This connecting link joins a sliding fork to a crank in the locking mechanism of a pneumatic clamp. Both forks are 12.4 mm wide inside and carry pins of 13.97 mm. When locked, the pin centres must stand 36 mm apart under load. Each pin runs in a hardened bush, 12 mm long, 17.03 mm outside before it is pressed in and 14 mm inside afterwards, which this part holds. The load is mainly compression, 8.3 kN at each stroke and 33.3 kN at most. To unlock by hand, a flat foot of 10 mm diameter, in line with the fork's pin, pushes on this part's side 12 mm from that pin's centre, while the link leans by up to 19° toward the foot; the push must stay in line with the pin. Around either pin, 13 mm of radius is free. It works greased and enclosed, 1,500 a year.

Pin and bush have 0.03 mm of play, and compression pushes it all to one side, so the eyes are bored 36.03 mm apart to put the pins at 36. Hardening can shift them by as much as this play, so both are ground in one holding afterwards.

The blank is laser-cut from C45 plate and faced to 12 mm, which leaves 0.2 mm on each side in the forks. After hardening, the eyes are ground to 17 mm and grip the bushes with 0.03 mm.

The eyes have a 12 mm radius, so the foot meets the round of the eye. A straight-sided link would swing its flank against the foot's edge as it leans. The sides therefore draw in at R28 to a waist of 15.4 mm, and the foot touches the eye alone. The waist carries 33.3 kN/(15.4 × 12) = 180 MPa, low for hardened C45. Each eye keeps 3.5 mm of wall round its bush.

The part in CadQuery (millimetres):

```python
"""Link."""

from math import asin, cos, sin
import cadquery as cq

OFFSET = 36  # pin centres when locked, under load
PIN_D = 13.97
BUSH_BORE = 14
BUSH_SEAT = 17
LINK = OFFSET + BUSH_BORE - PIN_D  # eye centres: compression takes up the play, and the pins then stand OFFSET apart
LEAD = 0.5
LINK_T, LINK_R, LINK_WAIST_R = 12, 12, 28


def link_outline():
    """Two eyes and a waist, so that the foot that unlocks the clamp bears on the eye alone."""
    lean = asin(LINK / 2 / (LINK_R + LINK_WAIST_R))
    x, y = LINK / 2 - LINK_R * sin(lean), LINK_R * cos(lean)
    end = LINK / 2 + LINK_R
    waist = y - LINK_WAIST_R * (1 - cos(lean))
    return (
        cq.Workplane("XY")
        .moveTo(-x, y)
        .threePointArc((0, waist), (x, y))
        .threePointArc((end, 0), (x, -y))
        .threePointArc((0, -waist), (-x, -y))
        .threePointArc((-end, 0), (-x, y))
        .close()
    )


link = (
    link_outline()
    .extrude(LINK_T / 2, both=True)
    .faces(">Z")
    .workplane(origin=(0, 0, 0))
    .pushPoints([(x, 0) for x in (-LINK / 2, LINK / 2)])
    .cskHole(BUSH_SEAT, BUSH_SEAT + 2 * LEAD, 90)
)

result = link
```
